A robot's elbow joint needs closing on one side, so that fertilizer dust and damp can't get at the lock nut and the bearings behind it. The hole is in an aluminium arm: 100 mm in diameter and 20 mm deep, in a flat round face 160 mm across. In it sits a nut 75 mm in diameter, whose outer face lies 8 mm below the arm's face. The shaft's end stands a little further out, 6 mm below the face. Nothing loads the cap but knocks and the weather. It comes off only when the bearings are serviced, and the joint turns slowly, with the arm itself. 300 a year.

A pressed cap needs no screws and leaves no gap for dust. It is turned from 6061-T6 bar, because an aluminium plug grows and shrinks with the aluminium arm and keeps its grip from cold to hot.

The plug is 9 mm long and 0.08 mm larger than the 100 mm hole. That length reaches past the nut's face and the shaft's end, so the plug is hollow: a 90 mm bore leaves 7.5 mm round the nut and a 5 mm wall to press with. The cavity's floor lies 1 mm below the arm's face, 5 mm clear of the shaft.

A 120 mm head, 4 mm thick, stops the cap at the right depth and covers the joint line. Its front has a shallow 87 mm recess with a 30 mm dimple, where the floor is still 2.5 mm thick. The cap is painted.

The part in CadQuery (millimetres):

```python
"""Elbow cap."""

import cadquery as cq

PRESS = 0.05
SEAL = 100  # seal 75 x 100 x 10
LAND = 75
HEAD = 120
CAP_T = 4
START = -9
CHAMFER = 1.2

# Head
head = cq.Workplane("XY").circle(HEAD / 2).extrude(CAP_T).edges("%CIRCLE").chamfer(CHAMFER)

# Hollow spigot that presses into the seal's seat
spigot = (
    cq.Workplane("XY", origin=(0, 0, START))
    .circle((SEAL + 1.6 * PRESS) / 2)
    .extrude(-START)
    .cut(cq.Workplane("XY", origin=(0, 0, START)).circle((SEAL - 10) / 2).extrude(-1 - START))
    .faces("<Z")
    .edges()
    .chamfer(CHAMFER)
)

# Stepped recess in the outer face
dish = cq.Workplane("XY", origin=(0, 0, CAP_T - 1)).circle((LAND + 12) / 2).extrude(2)
pocket = cq.Workplane("XY", origin=(0, 0, CAP_T - 2.5)).circle(30 / 2).extrude(2.5)

result = (
    head.union(spigot)
    .cut(dish)
    .cut(pocket)
    .edges(cq.selectors.BoxSelector((-44, -44, CAP_T - 0.1), (44, 44, CAP_T + 0.1), boundingbox=True))
    .chamfer(0.4)
    .edges(cq.selectors.BoxSelector((-16, -16, CAP_T - 1.1), (16, 16, CAP_T - 0.9), boundingbox=True))
    .chamfer(0.6)
)
```
